- Bottom plate of the welded base under a spring coiling machine; 40 a year.
- Sizes in mm: x from the machine's middle, y back from the tool wall's face, z up from the ground.
- It fills the base between the side plates (inner faces x ±819), the leg fronts (y -234) and the back plate (y 834). An open recess at the front, with the 16 mm plates that line it, takes x ±501 as far back as y 61.
- Partitions and a rib stand on its upper face, at z 30.
- Four levelling feet with M20 studs stand at x ±760, y -175 and 775. Each has a 16 high foot plate below the floor, and screws into a pad of 80 diameter on top of it. The foot pushes the pad upward, so a weld round the pad's rim hands the load on to the floor.
- The machine weighs 3.5 t. On uneven ground two feet carry it: 3500 × 9.81/2 = 17 kN each.
- A cable clip needs an M5 thread at x 400, y 600.5.
- Oil and steel scale fall on it.

The feet decide the thickness. With the upper face at 30 and foot plates 16 high, a 12 mm floor leaves 2 mm between them; a 16 mm floor would sit on the feet before they could be adjusted.

Twelve is also enough for the load. A foot's 17 kN enters through an 80 mm pad, so the shear round it is 17,000/(π × 80 × 12) = 5.6 N/mm². The pad's rim is only 19 mm from the upright plates on two sides, so the floor hardly bends.

It is one laser-cut piece of S235, which welds readily, 1638 × 1068 mm with a notch of 1002 × 295 for the recess. A single plate gives the partitions and all four pads one common face to be set up on. The stud holes are 22 mm, so that the M20 studs bear in the pads' threads and not on the floor. The clip's M5 thread is cut straight into the plate. Paint follows after the base is welded.

The model, in build123d:

```python
"""Base floor. Its upper face is z = 0 here, which is 30 above the ground."""

import math
from build123d import *

def polar(radius, angle, about=(0, 0)):
    return (about[0] + radius * math.cos(math.radians(angle)), about[1] + radius * math.sin(math.radians(angle)))


def grid(us, vs):
    return [(u, v) for u in us for v in vs]


def both(size, about=0):
    return (about - size, about + size)


CLEAR = {4: 4.5, 5: 5.5, 6: 6.6, 8: 9, 10: 11, 12: 13.5, 16: 17.5, 20: 22}
BASE_HALF = 835
BASE_FRONT = -250
BASE_BACK = 850
BASE_PLATE = 16
FLOOR_PLATE = 12
RECESS_HALF, RECESS_Y = 485, 45
PADS = grid(both(760), (-175, 775))
LEVELLER = 20
TRUNK_D = 19
FLOOR_CLIP = (400, 620)
HIGH = (Align.CENTER, Align.CENTER, Align.MAX)
CUT = Mode.SUBTRACT
FACING = {"+Z": (0, 0, 0), "-Z": (180, 0, 0), "+X": (0, 90, 0), "-X": (0, -90, 0), "+Y": (-90, 0, 0), "-Y": (90, 0, 0)}


def on(side, level, points=((0, 0),)):
    """Places on the face that looks toward side; the points give the other two coordinates in the order x, y, z."""
    k = "XYZ".index(side[1])
    return [Location((*p[:k], level, *p[k:]), FACING[side]) for p in points]


def prism(points, span, along="Z", mode=Mode.ADD):
    """An outline of corners (u, v) or (u, v, radius), extruded over a span of the axis."""
    plane = {"X": Plane.YZ.offset(min(span)), "Y": Plane.XZ.offset(-max(span)), "Z": Plane.XY.offset(min(span))}[along]
    extrude(outline_on(plane, points), abs(span[1] - span[0]), dir=plane.z_dir, mode=mode)


def outline_on(plane, points):
    with BuildSketch(plane) as outline:
        Polygon(*[p[:2] for p in points], align=None)
        for p in points:
            if len(p) > 2:
                fillet(outline.vertices().sort_by_distance((p[0], p[1], 0))[0], p[2])
    return outline.sketch


def bored(places, d, depth):
    with Locations(*places):
        Cylinder(d / 2, depth, align=HIGH, mode=CUT)


INSIDE_HALF = BASE_HALF - BASE_PLATE
INSIDE_Y = (BASE_FRONT + BASE_PLATE, BASE_BACK - BASE_PLATE)


def notched(half, ys, notch_half, notch_y):
    return [(-half, ys[0]), (-notch_half, ys[0]), (-notch_half, notch_y), (notch_half, notch_y), (notch_half, ys[0]), (half, ys[0]), (half, ys[1]), (-half, ys[1])]


def clip_foot(d):
    return d / 2 + 10


def clip_screw(d, u, v, turn):
    return polar(clip_foot(d), turn + 90, (u, v))


with BuildPart() as floor:
    prism(notched(INSIDE_HALF, INSIDE_Y, RECESS_HALF + BASE_PLATE, RECESS_Y + BASE_PLATE), (-FLOOR_PLATE, 0))
    bored(on("+Z", 0, PADS), CLEAR[LEVELLER], FLOOR_PLATE)
    bored(on("+Z", 0, [clip_screw(TRUNK_D, *FLOOR_CLIP, 180)]), 5, FLOOR_PLATE)

result = floor.part
```
